Please design the foot of a small desktop robot arm. It is screwed to a bench board, holds the servo that turns the arm, and carries the turning disc. Datum: bench plane and turning axis.

- Board: three M3 screws on an 86 mm circle.
- Servo, upright, output on the axis: case 22.8 × 12.2 mm, axis 6.1 mm from one end, 15.9 mm deep below its tabs. Tabs 32.3 mm long, 2 mm holes at 27.8 mm. Its horn's top is 15 mm above the tabs' underside.
- Lead: leaves low at the end nearer the output; plug 7.8 × 2.6 mm.
- Disc: 70 mm across, flat underneath, with a groove 57.2 to 62.4 mm in diameter and 2 mm deep. The horn's top must stand 2.2 mm above the disc's underside.
- Two M3 screws, 14 mm either side of the axis, enter the disc from below and need a driver.

At full reach the disc presses on one side with 4 N. The servo stalls at 0.18 N m. Dry rooms; 100 a year.

The servo fixes the height. With its case 0.5 mm off the bench, the tabs sit at 16.4 mm and the disc's running face at 16.4 + 15 − 2.2 = 29.2 mm.

I print it in PLA on its flange, so the rim that carries the disc is a top face. The drum is 70 mm across with a 2.4 mm wall. A 62 mm pilot ring, 1.6 mm high, centres the disc in its 62.4 mm groove without touching the groove's roof. A small grease groove lies between ring and rim. Inside, the ring stands on a sloped corbel, which prints without support.

The servo hangs by its tabs in a cradle that is open on one side, so it can be lowered beside its place and slid in while its lead passes under one post. A 9 × 4 mm opening lets the plug out. An 18 × 8 mm slot in the floor and the cradle's open side admit the driver. Three lobes, 3 mm thick, carry the 4 mm screw holes.

The model, in FreeCAD:

```python
"""Base."""

from math import cos, radians, sin

import FreeCAD as App
import Part
from FreeCAD import Vector

Z = Vector(0, 0, 1)
LEAD_IN = 0.4
TAB_PILOT, TAB_PILOT_DEPTH = 1.6, 6.4  # for a 2 x 8 tapping screw
WINDOW_FIT = 0.4
SERVO_L, SERVO_W = 22.8, 12.2
SERVO_UP = 6.8
SERVO_AXIS = 6.1  # from the nearer end of the case
SERVO_MID = SERVO_AXIS - SERVO_L / 2
TAB_L = 32.3
TAB_PITCH = 27.8
TAB_X = (SERVO_MID - TAB_PITCH / 2, SERVO_MID + TAB_PITCH / 2)
COLLAR_H = 4
COLLAR_TOP = SERVO_UP + COLLAR_H
SPLINE_H = 3
SPLINE_TOP = COLLAR_TOP + SPLINE_H
HORN_TOP = SPLINE_TOP + 1.2
DRUM_D, DRUM_H, DRUM_FILLET = 70, 29.2, 6
DRUM_WALL = 2.4
FLANGE_T, FLANGE_EDGE, LOBE_R, LOBE_OFFSET, WAIST_R = 3, 1.2, 25, 26, 36
MOUNT_PCD, MOUNT_D = 86, 4
CRADLE_WALL, WEB_T = 2, 1.6  # the servo's cradle and its two webs
POST_HEAD = 3.3
DRIVER_SLOT = (18, 8)
LEAD_WAY = (9, 4)  # opening that passes the base servo's plug
PILOT_D = 62
PILOT_W = 2
PILOT_H = 1.6
GREASE_GROOVE = (1, 0.6)  # width and depth
DISC_Z = DRUM_H
DISC_POCKET = 2.4
HORN_BED = 0.2  # epoxy over the horn; it sets while the disc lies on the rim, and so takes up the scatter of the servo's height
FRAME_SCREW_Y = 14
BASE_SERVO_Z = DISC_Z + DISC_POCKET - HORN_BED - HORN_TOP
LEAD_NOTCH = (2.8, 5)


def polar(r, angle):
    return Vector(r * cos(radians(angle)), r * sin(radians(angle)), 0)


def servo_window(part, mouth, depth):
    """Cuts the window for a servo's case, centred on the point mouth and long along x, with its lead-in."""
    length, width = SERVO_L + WINDOW_FIT, SERVO_W + WINDOW_FIT
    window = Part.makeBox(length, width, depth, mouth - Vector(length / 2, width / 2, depth))
    lead_in = Part.makeBox(length + 2 * LEAD_IN, width + 2 * LEAD_IN, 3 * LEAD_IN,
                           mouth - Vector(length / 2 + LEAD_IN, width / 2 + LEAD_IN, LEAD_IN))
    lower = [e for e in lead_in.Edges if e.CenterOfMass.z < mouth.z - LEAD_IN + 0.01]
    lead_in = lead_in.makeChamfer(LEAD_IN, lower)
    return part.cut(window).cut(lead_in)


def bore(part, start, way, length, d, lead_in=LEAD_IN):
    """Cuts a hole from start along way, with a lead-in at each end."""
    hole = Part.makeCylinder(d / 2, length, start, way)
    for point, inward in ((start, way), (start + way * length, way * -1)):
        hole = hole.fuse(Part.makeCone(d / 2 + lead_in, d / 2, lead_in, point, inward))
    return part.cut(hole.removeSplitter())


def flange_outline():
    """Three lobes with a shallow waist between them."""
    waist = (WAIST_R**2 + LOBE_OFFSET**2 - WAIST_R * LOBE_OFFSET - LOBE_R**2) / (2 * LOBE_R + LOBE_OFFSET - 2 * WAIST_R)

    def blend(lobe, gap):
        return (polar(LOBE_OFFSET, lobe) * waist + polar(WAIST_R + waist, gap) * LOBE_R) * (1 / (waist + LOBE_R))

    edges = []
    for a in (0, 120, 240):
        edges.append(Part.Arc(blend(a, a - 60), polar(LOBE_OFFSET + LOBE_R, a), blend(a, a + 60)).toShape())
        edges.append(Part.Arc(blend(a, a + 60), polar(WAIST_R, a + 60), blend(a + 120, a + 60)).toShape())
    return Part.Face(Part.Wire(edges))


r, inner = DRUM_D / 2, DRUM_D / 2 - DRUM_WALL
foot = Vector(r + DRUM_FILLET, 0, FLANGE_T)
neck = Vector(r, 0, FLANGE_T + DRUM_FILLET)
middle = Vector(foot.x - DRUM_FILLET * cos(radians(45)), 0, neck.z - DRUM_FILLET * sin(radians(45)))
sides = Part.makePolygon([foot, Vector(DRUM_D, 0, FLANGE_T), Vector(DRUM_D, 0, 0), Vector(0, 0, 0),
                          Vector(0, 0, DRUM_H), Vector(r, 0, DRUM_H), neck])
profile = Part.Face(Part.Wire(sides.Edges + [Part.Arc(neck, middle, foot).toShape()]))
base = profile.revolve(Vector(0, 0, 0), Z, 360)
base = base.common(flange_outline().extrude(Z * DRUM_H)).removeSplitter()
skirt = [face for face in base.Faces if face.CenterOfMass.z < FLANGE_T - 0.1]
base = base.makeFillet(FLANGE_EDGE, [e for face in skirt for e in face.Edges if e.CenterOfMass.z > FLANGE_T - 0.1])
base = base.makeChamfer(LEAD_IN, [e for e in base.Edges if e.CenterOfMass.z < 0.01 or e.CenterOfMass.z > DRUM_H - 0.01])

# Pilot ring, with a groove for grease between it and the rim, on a corbel inside the wall
pilot, mouth, (groove_w, groove_h) = PILOT_D / 2, PILOT_D / 2 - PILOT_W, GREASE_GROOVE
ring = Part.makeCylinder(pilot, PILOT_H, Vector(0, 0, DRUM_H))
ring = ring.makeChamfer(LEAD_IN, [e for e in ring.Edges if e.CenterOfMass.z > DRUM_H + PILOT_H - 0.01])
base = base.fuse(ring).removeSplitter()
corbel = DRUM_H - DRUM_WALL / 2
hollow = Part.makePolygon([Vector(x, 0, z) for x, z in (
    (0, FLANGE_T), (inner, FLANGE_T), (inner, corbel - 1.2 * (inner - mouth)), (mouth, corbel),
    (mouth, DRUM_H + PILOT_H), (0, DRUM_H + PILOT_H), (0, FLANGE_T))])
base = base.cut(Part.Face(hollow).revolve(Vector(0, 0, 0), Z, 360))
groove_at = Vector(0, 0, DRUM_H - groove_h)
groove = Part.makeCylinder(pilot + groove_w, groove_h, groove_at).cut(Part.makeCylinder(pilot, groove_h, groove_at))
base = base.cut(groove).removeSplitter()

# The servo hangs by its tabs in a cradle that is open towards +Y
cradle_l, cradle_w = TAB_L + CRADLE_WALL, SERVO_W + WINDOW_FIT + 2 * CRADLE_WALL
cradle_h = BASE_SERVO_Z - FLANGE_T
cradle = Part.makeBox(cradle_l, cradle_w, cradle_h, Vector(-SERVO_MID - cradle_l / 2, -cradle_w / 2, FLANGE_T))
cradle = cradle.makeFillet(CRADLE_WALL, [e for e in cradle.Edges if e.BoundBox.ZLength > cradle_h - 0.01])
web_l = inner + WEB_T / 2
for x, y in ((inner / 2, 0), (-inner / 2, -SERVO_W / 2)):
    cradle = cradle.fuse(Part.makeBox(web_l, WEB_T, cradle_h, Vector(x - web_l / 2, y - WEB_T / 2, FLANGE_T)))
base = base.fuse(cradle).removeSplitter()
base = servo_window(base, Vector(-SERVO_MID, 0, BASE_SERVO_Z), BASE_SERVO_Z)
open_l = SERVO_L + WINDOW_FIT
base = base.cut(Part.makeBox(open_l, SERVO_W, BASE_SERVO_Z, Vector(-SERVO_MID - open_l / 2, SERVO_W / 2, 0)))
for x in TAB_X:
    base = base.cut(Part.makeCylinder(TAB_PILOT / 2, TAB_PILOT_DEPTH, Vector(-x, 0, BASE_SERVO_Z), Z * -1))

# As the servo slides in, its lead passes under the post on the -X side, and then runs out through the wall
leg, floor, eaves = -LEAD_NOTCH[1] / 2, FLANGE_T - 1, FLANGE_T + 2
notch = Part.makePolygon([Vector(-SERVO_AXIS, y, z) for y, z in (
    (leg, floor), (SERVO_W, floor), (SERVO_W, BASE_SERVO_Z), (POST_HEAD, BASE_SERVO_Z),
    (POST_HEAD, eaves + POST_HEAD - leg), (leg, eaves), (leg, floor))])
base = base.cut(Part.Face(notch).extrude(Vector(-SERVO_AXIS - 1, 0, 0)))
way_l = DRUM_D - 4 * SERVO_AXIS
base = base.cut(Part.makeBox(way_l, *LEAD_WAY, Vector(-r - way_l / 2, -LEAD_WAY[0] / 2, floor)))

# A driver reaches the disc's two M3 screws from below, by this slot and by the cradle's open side
slot_r = DRIVER_SLOT[1] / 2
slot_x = DRIVER_SLOT[0] / 2 - slot_r
low, high = -FRAME_SCREW_Y - slot_r, -FRAME_SCREW_Y + slot_r
slot = Part.Wire([
    Part.LineSegment(Vector(-slot_x, low, 0), Vector(slot_x, low, 0)).toShape(),
    Part.Arc(Vector(slot_x, low, 0), Vector(slot_x + slot_r, -FRAME_SCREW_Y, 0), Vector(slot_x, high, 0)).toShape(),
    Part.LineSegment(Vector(slot_x, high, 0), Vector(-slot_x, high, 0)).toShape(),
    Part.Arc(Vector(-slot_x, high, 0), Vector(-slot_x - slot_r, -FRAME_SCREW_Y, 0), Vector(-slot_x, low, 0)).toShape(),
])
base = base.cut(Part.Face(slot).extrude(Z * FLANGE_T))
for a in (0, 120, 240):
    base = bore(base, polar(MOUNT_PCD / 2, a), Z, FLANGE_T, MOUNT_D)

result = base.removeSplitter()
Part.show(result)
```
